Please design the planet gear for a 3:1 gearbox. It runs between a sun of 50 teeth and a fixed ring of 100, both module 0.5 and 20°, with its axis 18.75 mm from theirs.

It turns on a hardened 6.5 mm pin over a full set of 23 loose needles, 1 × 7.8 mm, which roll directly in the gear. Hard washers, 10.5 mm across, stand 8.2 mm apart on the pin and guide the gear's ends; leave about 0.2 mm of play.

Each of the two meshes carries up to 240 N, so the needles see 480 N. Load reverses, and the gear may spin at 13,300 rpm on its pin. Backlash at the gearbox's output must stay under 12 arc minutes. Our shop cannot grind or hone flanks after hardening. Quantity: 15,000 a year.

The centre distance and its neighbours fix 25 teeth. The open question is how to get a hard tooth and a hard raceway in so little metal. The bore is 8.51 mm, the pin plus two needles plus 0.01 mm of play, and the tooth roots lie on 11.25 mm, so the wall is only 1.37 mm.

I use 16MnCr5, turned from bar and hobbed. A thin case of about 0.15 mm leaves a tough core in the teeth; the price is a shallower raceway than needles usually get. As the flanks cannot be ground, they are only tumbled, and the bore and both faces are ground true to the teeth.

The teeth are thinned by 0.012 mm, enough to run free without spending much of the backlash. A width of 8 mm leaves the 0.2 mm of play. The bore's 0.3 mm chamfers leave 7.4 mm of raceway, so the needles overhang it by 0.2 mm at each end; the hardest-pressed one, at about 100 N, puts some 950 MPa on it, which a hard raceway bears. At 240 N the tooth roots see roughly 250 MPa.

The part in build123d (millimetres):

```python
"""Planet."""

from math import acos, cos, pi, radians, sin, tan
from build123d import *

SMALL_LEAD_IN = 0.3
MODULE = 0.5
PRESSURE_ANGLE = 20
PLANET_TEETH = 25
THINNING = 0.012  # off the teeth of planets and ring, for backlash
PLANET_TIP_D = MODULE * (PLANET_TEETH + 2)
ROOT_RADIUS = 0.38 * MODULE
OVERRUN = 0.2  # of a tooth's outline past the turned blank
PLANET_WIDTH = 8  # a little more than its needles
PIN_D = 6.5  # h5 raceway of the needles
NEEDLE_D = 1
PLANET_BORE = PIN_D + 2 * NEEDLE_D + 0.01  # G6 raceway
ON_BASE = (Align.CENTER, Align.CENTER, Align.MIN)


def polar(radius, angle):
    return radius * cos(angle), radius * sin(angle)


def flank(teeth, inner_d, outer_d, thickness, points=5):
    """(radius, angle from the tooth's middle) along an involute flank, from the inside out."""
    pitch_r, pressure = MODULE * teeth / 2, radians(PRESSURE_ANGLE)
    base_r = pitch_r * cos(pressure)
    start = max(base_r, inner_d / 2)
    radii = [start + (outer_d / 2 - start) * (k / (points - 1)) ** 1.5 for k in range(points)]
    involute = lambda a: tan(a) - a
    return [(r, thickness / (2 * pitch_r) + involute(pressure) - involute(acos(base_r / r))) for r in radii]


def toothed(teeth, side, root_d, tip_d, first=0.0):
    """The outline of a spur gear with this flank; arcs through root_d and tip_d join the flanks.
    Its first tooth stands so many pitches from +X."""
    (foot_r, foot), (head_r, head), pitch = side[0], side[-1], 2 * pi / teeth
    with BuildLine() as tooth:
        for way in (-1, 1):
            Spline(*[polar(r, way * a) for r, a in side])
        ThreePointArc(polar(head_r, -head), polar(tip_d / 2, 0), polar(head_r, head))
        ThreePointArc(polar(foot_r, foot), polar(root_d / 2, pitch / 2), polar(foot_r, pitch - foot))
    with BuildSketch() as outline:
        add(Face(Wire([edge.rotate(Axis.Z, (k + first) * 360 / teeth) for k in range(teeth) for edge in tooth.edges()])))
    return outline.sketch


def spur(teeth, thinning):
    """Teeth with round roots; they run out past the turned tip circle."""
    root_d, tip_d = MODULE * (teeth - 2.5), MODULE * (teeth + 2) + OVERRUN
    return toothed(teeth, flank(teeth, root_d + 2 * ROOT_RADIUS, tip_d, pi * MODULE / 2 - thinning), root_d, tip_d)


with BuildPart() as planet:
    Cylinder(PLANET_TIP_D / 2, PLANET_WIDTH, align=ON_BASE)
    Hole(PLANET_BORE / 2)
    chamfer(planet.edges().filter_by(GeomType.CIRCLE), SMALL_LEAD_IN)
    extrude(spur(PLANET_TEETH, THINNING), PLANET_WIDTH, dir=(0, 0, 1), mode=Mode.INTERSECT)

result = planet.part
```
